Inside a chain hoist, this piece leads the load chain round its sprocket and spaces two frame plates 48 mm apart. 3,000 a year; greasy. Positions (x, z) from load line and sprocket axis.
- Sprocket: 74 across, at (34.2, 0). Chain 7.1 x 21, links 23.6 wide, alternately crossed; falls at x = 0 and 68.4, each moving 3 inward.
- Bearings at each plate, with stop rings 81.6 x 1.7 to be held sideways.
- 47 mm bearing at (-43.8, 0), standing 2.4 in from the gear-side plate.
- Passing through: 16 mm stays at (-120, ±51), (108, ±51); 26 mm conduits at (-140, ±20).
- M6 screws: end face x = 122, z = -12 and -30; underside x = -90; stripper foot, 34 wide, at z = -57, x = 26.2 and 42.2, 15 toward the motor.
- Underside z = -65 stops a rocking fork.
- It should offset the 14 kg motor, centred at x = 34.2, and the chain bucket hung on the end face, about 7 kg when full, centred near x = 149.

A curved channel, a spacer and a counterweight in one piece point to a casting. Ductile iron is heavy enough to help the balance. It is sand cast round one core, then milled on both sides, underneath and on the right end, and painted.

The channel is a cross, 27 x 10 mm each way, so flat and upright links both run with about 1.5 mm at each side. Along the falls it is 3 mm wider for their movement, and its mouths flare by 3 mm.

Round the sprocket the bore is 84 mm. At each plate it closes to 78 mm behind a recess 88 mm across and 2.1 mm deep, which traps the 1.7 mm stop ring with 0.4 mm of float.

Windows lighten the middle and the right end, with 1.5 degrees of draft. Left of x = -75 the block is solid: about 3.2 kg at 115 mm gives 370 kg mm against the motor's 479 and the full bucket's 1,040. The rest of the piece, about 3.4 kg centred at x = 50, takes back 170, so the whole offsets only 200 of 1,520 and misses the balance. Closing the gap here would take over 11 kg more iron at 115 mm, so the miss stands and the unloaded hoist hangs tilted under a full bucket. The stop pin at the top hook only keeps the frame within 1.4 degrees of the hook; the two can still tip together on whatever the hook hangs from.

CAD program (FreeCAD, mm):

```python
"""Chain guide. Here y is the brief's z, up from the sprocket axis; z runs from midway between the plates toward the motor."""

import math

import FreeCAD as App
import Part
from FreeCAD import Vector

INNER = 24
STAYS = [(x, z) for x in (-120, 108) for z in (-51, 51)]
STAY_PASS = 16.5
CONDUITS = [(-140, 20), (-140, -20)]
CONDUIT_PASS = 28
MAIN_X = 34.2
GUIDE_X, GUIDE_H, GUIDE_WALL, GUIDE_R, GUIDE_RING = (-161, 122), 65, 6, 14, 54
GUIDE_LIP, RING_ROOM = (78, 5), (88, 2.1)  # the lips shut in the bearings' stop rings, with 0.4 of float
BALLAST_X = -75  # beyond it the guide is solid, to balance motor and bucket
GUIDE_BORE, CHANNEL, GUIDE_WINDOW, CAST_DRAFT, CAST_STOCK = 84, (27, 10), (97, 78, 17), 1.5, 2.5
CHORD_RISE, MOUTH = 3, (3, 6)  # each fall moves in by the rise as the pockets pass; flare and depth of the mouths
FALL_X = MAIN_X - CHORD_RISE / 2
PINION_RELIEF = (51, 5.5)  # clears the 6204
STRIPPER = (34, -14, -62)
STRIPPER_T = 5
STRIPPER_SCREWS, STRIPPER_SEAT, BEND_RELIEF = [(-8, 15), (8, 15)], STRIPPER[2] + STRIPPER_T, (12, 6)
ANCHOR_X = -90
ANCHOR_TAP = (6, 15)
ANCHOR_PILOT = (5, 18)
PINION_1 = (1, 13, 0.5)
WHEEL_1 = (1, 143, -0.5)
SECOND_X = MAIN_X - (PINION_1[1] + WHEEL_1[1]) * PINION_1[0] / 2
HANGER_SCREWS = (-12, -30)

X, Y, Z = Vector(1, 0, 0), Vector(0, 1, 0), Vector(0, 0, 1)


def rounded(width, height, radius, x=0, y=0):
    """The corners of a rounded rectangle, each an arc: centre x and y, radius, start and end angle."""
    dx, dy = width / 2 - radius, height / 2 - radius
    return [
        (x + dx, y + dy, radius, 0, 90),
        (x - dx, y + dy, radius, 90, 180),
        (x - dx, y - dy, radius, 180, 270),
        (x + dx, y - dy, radius, 270, 360),
    ]


def outline(corners, z=0, inset=0):
    """The closed wire through the corner arcs at height z, drawn in by inset; hollow arcs run clockwise."""
    arcs = []
    for x, y, radius, start, end in corners:
        r = radius - inset if end > start else radius + inset
        arcs.append(
            [
                Vector(x + r * math.cos(math.radians(a)), y + r * math.sin(math.radians(a)), z)
                for a in (start, (start + end) / 2, end)
            ]
        )
    edges = []
    for arc, following in zip(arcs, arcs[1:] + arcs[:1]):
        edges.append(Part.Arc(*arc).toShape())
        if (following[0] - arc[2]).Length > 1e-6:
            edges.append(Part.LineSegment(arc[2], following[0]).toShape())
    return Part.Wire(edges)


def drafted(corners, sections):
    """A solid with straight flanks through the outline at each (z, inset)."""
    return Part.makeSolid(Part.makeLoft([outline(corners, z, inset) for z, inset in sections], True, True))


def upright(shape):
    """Turns a shape drawn on XY so that its y runs along z and its z runs down."""
    return shape.rotated(Vector(), X, 90)


def chain_way(reach):
    """The room for sprocket, chain and stripper in the guide; reach carries it on outside."""
    bore_z = INNER - GUIDE_LIP[1]
    way = [
        Part.makeCylinder(GUIDE_LIP[0] / 2, 2 * (INNER + reach), Vector(0, 0, -INNER - reach)),
        Part.makeCylinder(GUIDE_BORE / 2, 2 * bore_z, Vector(0, 0, -bore_z)),
    ]
    for wide, deep in (CHANNEL, CHANNEL[::-1]):
        ring = Part.Face(outline(rounded(wide, deep, 4, MAIN_X))).revolve(Vector(), Y, 180)
        way.append(upright(Part.makeSolid(ring)))
        sections = [(0, 0), (GUIDE_H - MOUTH[1], 0), (GUIDE_H, -MOUTH[0]), (GUIDE_H + reach, -MOUTH[0])]
        for x in (FALL_X, -FALL_X):
            way.append(upright(drafted(rounded(wide + CHORD_RISE, deep, 4, x), sections)))
    slit_t = STRIPPER_T + 2.5
    way.append(Part.makeBox(2 * MAIN_X, GUIDE_H + reach, slit_t, Vector(-MAIN_X, -GUIDE_H - reach, -slit_t / 2)))
    return [room.translated(Vector(MAIN_X, 0, 0)) for room in way]


def guide_block():
    left, right = GUIDE_X
    r = 5
    top = GUIDE_H - GUIDE_WALL - r
    # the corner between the window's right side and the ring
    corner_y = math.sqrt((GUIDE_RING + r) ** 2 - (MAIN_X + r) ** 2)
    corner_angle = math.degrees(math.atan2(corner_y, -r - MAIN_X))
    window = [
        (BALLAST_X + r, -top, r, 180, 270),
        (MAIN_X - GUIDE_RING - r, -top, r, 270, 360),
        (MAIN_X, 0, GUIDE_RING, 180, corner_angle),
        (-r, corner_y, r, corner_angle - 180, 0),
        (-r, top, r, 0, 90),
        (BALLAST_X + r, top, r, 90, 180),
    ]
    x, length, width = GUIDE_WINDOW
    slot = [
        (x, (length - width) / 2, width / 2, 0, 180),
        (x, -(length - width) / 2, width / 2, 180, 360),
    ]
    block_corners = rounded(
        right + CAST_STOCK - left,
        2 * GUIDE_H + CAST_STOCK,
        GUIDE_R,
        (left + right + CAST_STOCK) / 2,
        -CAST_STOCK / 2,
    )
    inset = INNER * math.tan(math.radians(1))
    block = drafted(block_corners, [(-INNER, inset), (0, 0), (INNER, inset)])
    reach = INNER + 3
    inset = reach * math.tan(math.radians(CAST_DRAFT))
    for opening in (window, slot):
        block = block.cut(drafted(opening, [(-reach, 0), (0, inset), (reach, 0)]))
    return block


def stripper_room():
    """In the guide's underside: the recess for the stripper's foot, and the deeper one for its bend."""
    return [
        Part.Face(outline(rounded(STRIPPER[0] + 4, across, 5, 0, across / 2 - STRIPPER_T / 2 - 1)))
        for across in (2 * INNER, BEND_RELIEF[0])
    ]


# the cast block, machined flat on its right side and underside
guide = guide_block().common(Part.makeBox(400, 400, 400, Vector(GUIDE_X[1] - 400, -GUIDE_H, -200)))
for room in chain_way(1):
    guide = guide.cut(room)

for z in (-INNER, INNER):
    guide = guide.cut(Part.makeCylinder(RING_ROOM[0] / 2, 2 * RING_ROOM[1], Vector(MAIN_X, 0, z - RING_ROOM[1])))
guide = guide.cut(
    Part.makeCylinder(PINION_RELIEF[0] / 2, 2 * PINION_RELIEF[1], Vector(SECOND_X, 0, -INNER - PINION_RELIEF[1]))
)

for points, d in ((STAYS, STAY_PASS), (CONDUITS, CONDUIT_PASS)):
    for x, y in points:
        guide = guide.cut(Part.makeCylinder(d / 2, 2 * INNER + 2, Vector(x, y, -INNER - 1), Z))

for y in HANGER_SCREWS:
    guide = guide.cut(Part.makeCylinder(3, GUIDE_X[1] - GUIDE_WINDOW[0], Vector(GUIDE_X[1], y, 0), -X))
for d, depth in (ANCHOR_PILOT, ANCHOR_TAP):
    guide = guide.cut(Part.makeCylinder(d / 2, depth, Vector(ANCHOR_X, -GUIDE_H, 0), Y))

seat = Vector(MAIN_X, STRIPPER_SEAT, 0)
recess, relief = stripper_room()
guide = guide.cut(upright(recess.extrude(Vector(0, 0, GUIDE_H))).translated(seat))
guide = guide.cut(upright(relief.extrude(Vector(0, 0, -BEND_RELIEF[1]))).translated(seat))
for x, z in STRIPPER_SCREWS:
    guide = guide.cut(Part.makeCylinder(3, -STRIPPER_SEAT - GUIDE_LIP[0] / 2, seat + Vector(x, 0, z), Y))

result = guide.removeSplitter()
Part.show(result)
```
